- One of the pillow blocks of a rover's differential. It also limits how far the rocker swings.
- Datum: the rocker's shaft axis, z outward, y up. The shaft's gear is 43 mm across and its teeth end at z = 63; its hub, 32.6 mm across, runs on to the bearing's inner ring at z = 64.
- Stands on a flat plate at y = -42, 68 mm wide along x, with two M3 screws from below at x = ±27 and two 3 mm locating pins at x = ±20, standing 4 mm proud, all at z = 68.
- Bearing 30 × 37 × 4 on the axis, put in from the gear's side.
- Countershaft bush, 8 across and 8 long, at x = -8.5, y = -27.7. The gears need 29 mm between the two axes.
- A 5 mm cross pin turns with the shaft at z = 50, reaching 27.5 from the axis and level at mid-swing. It must be stopped at 25 degrees each way.
- Worst stop torque: 17.6 N m.
- On one side, an angle sensor's ear needs an M2.5 thread at x = -22, y = -33.

The stops settle the material. I press two hardened 6 mm pins into the block, 26.5 mm from the axis and 37 degrees below level. Half the two pins' thickness takes up 12 degrees, which leaves 25 of swing.

The pins touch 25.9 mm out, so at 17.6 N m a stop takes 680 N, 18 mm from the middle of its hole. In an 8 mm block the hole's edge sees 680/48 + 6 × 680 × 18 / (6 × 64) = 205 MPa. In 6061, which yields at about 275, that is thin, so the block is 7075.

Eight millimetres also matches the bush and takes M3 threads in the foot. Bearing seat, bush hole and stop holes are all cut from the gear's side, so the 29 mm centre distance doesn't depend on turning the block over.

The outline is a 22 mm radius round the bearing, spreading to a foot 64 wide. Both blocks get the sensor's thread, so there is one part to make.

The part in CadQuery (millimetres):

```python
"""Inner block."""

from math import acos, asin, atan2, cos, degrees, hypot, radians, sin, sqrt
import cadquery as cq

ROCKER_SWING = 25
LEAD = 0.4  # lead-in of seats and spigots
N7 = 0.01
PITCH = {2: 0.4, 2.5: 0.45, 3: 0.5, 4: 0.7, 5: 0.8}
B6706_OUTSIDE, B6706_WIDTH = 37, 4
BUSH_D = 8
DOWEL = 3
MODULE = 1
SIDE_TEETH, COUNTER_TEETH = 41, 17
COUNTER_X = MODULE * COUNTER_TEETH / 2
COUNTER_DROP = sqrt((MODULE * (SIDE_TEETH + COUNTER_TEETH) / 2) ** 2 - COUNTER_X**2)
INNER_BLOCK_AT = 64
BLOCK_T = 8
BLOCK_SCREW = 27
BLOCK_DOWEL = 20
DOWEL_UP = 4
CROSS_PIN, STOP_PIN, STOP_R = 5, 6, 26.5
STOP_ANGLE = ROCKER_SWING + degrees(asin((CROSS_PIN + STOP_PIN) / 2 / STOP_R))
STOPS = [(s * STOP_R * cos(radians(STOP_ANGLE)), -STOP_R * sin(radians(STOP_ANGLE))) for s in (1, -1)]
POT_SCREW = (-22, -33)
BELLY = -51
TUB_T = 1
FLOOR = BELLY + TUB_T
TEE_T = 8
TEE_BAR = 68
TEE_TOP = FLOOR + TEE_T


def turned(plane, section):
    """A hole tool that runs up the plane's y; its section is listed as (diameter, depth)."""
    points = [(0, 0)] + [(d / 2, depth) for d, depth in section]
    return cq.Workplane(plane).polyline(points).close().revolve(360, (0, 0), (0, 1))


def tapped(d, depth):
    core, deep = d - PITCH[d], depth + 3 * PITCH[d]
    return turned("XY", [(d, 0), (d, depth), (core, depth), (core, deep), (0, deep + 0.3 * core)])


def reamed(d, depth):
    end = [(d - 0.2, depth), (d - 0.2, depth + 0.6), (0, depth + 0.6 + 0.3 * (d - 0.2))]
    return turned("XY", [(d + 0.6, 0), (d, 0.3), (d, depth), *end])


def reamed_through(d, depth):
    return turned("XZ", [(d + 0.6, 0), (d, 0.3), (d, depth), (0, depth)])


# A pillow block that stands on the flat plate, on a dowel and a diamond pin.
foot = TEE_BAR / 2 - 2
ear_x, ear_y, ear_r, crown_r = foot - 6, -16, 6, 22
a = atan2(-ear_y, -ear_x) - acos((ear_r - crown_r) / hypot(ear_x, ear_y))
ear_mid = (ear_x + ear_r * cos(a / 2), ear_y + ear_r * sin(a / 2))
ear_end = (ear_x + ear_r * cos(a), ear_y + ear_r * sin(a))
crown = (crown_r * cos(a), crown_r * sin(a))

result = (
    cq.Workplane("XY", origin=(0, 0, INNER_BLOCK_AT))
    .moveTo(-foot, TEE_TOP)
    .lineTo(foot, TEE_TOP)
    .lineTo(foot, ear_y)
    .threePointArc(ear_mid, ear_end)
    .lineTo(*crown)
    .threePointArc((0, crown_r), (-crown[0], crown[1]))
    .lineTo(-ear_end[0], ear_end[1])
    .threePointArc((-ear_mid[0], ear_mid[1]), (-foot, ear_y))
    .close()
    .extrude(BLOCK_T)
)
result = result.cut(cq.Workplane("XY", origin=(0, 0, INNER_BLOCK_AT)).circle(35 / 2).extrude(BLOCK_T))

# Bearing seat, to N7.
seat_d = B6706_OUTSIDE - N7
seat = turned("XZ", [(seat_d + 2 * LEAD, 0), (seat_d, LEAD), (seat_d, B6706_WIDTH), (0, B6706_WIDTH)])
result = result.cut(seat.translate((0, 0, INNER_BLOCK_AT)))

middle = INNER_BLOCK_AT + BLOCK_T / 2
for s in (1, -1):
    result = result.cut(tapped(3, 8).translate((s * BLOCK_SCREW, TEE_TOP, middle)))
    result = result.cut(reamed(DOWEL, DOWEL_UP + 0.3).translate((s * BLOCK_DOWEL, TEE_TOP, middle)))

result = result.cut(reamed_through(BUSH_D, BLOCK_T).translate((-COUNTER_X, -COUNTER_DROP, INNER_BLOCK_AT)))
for x, y in STOPS:
    result = result.cut(reamed_through(STOP_PIN, BLOCK_T).translate((x, y, INNER_BLOCK_AT)))

result = result.cut(
    cq.Workplane("XY", origin=(0, 0, INNER_BLOCK_AT)).moveTo(*POT_SCREW).circle(2.5 / 2).extrude(BLOCK_T)
)
```
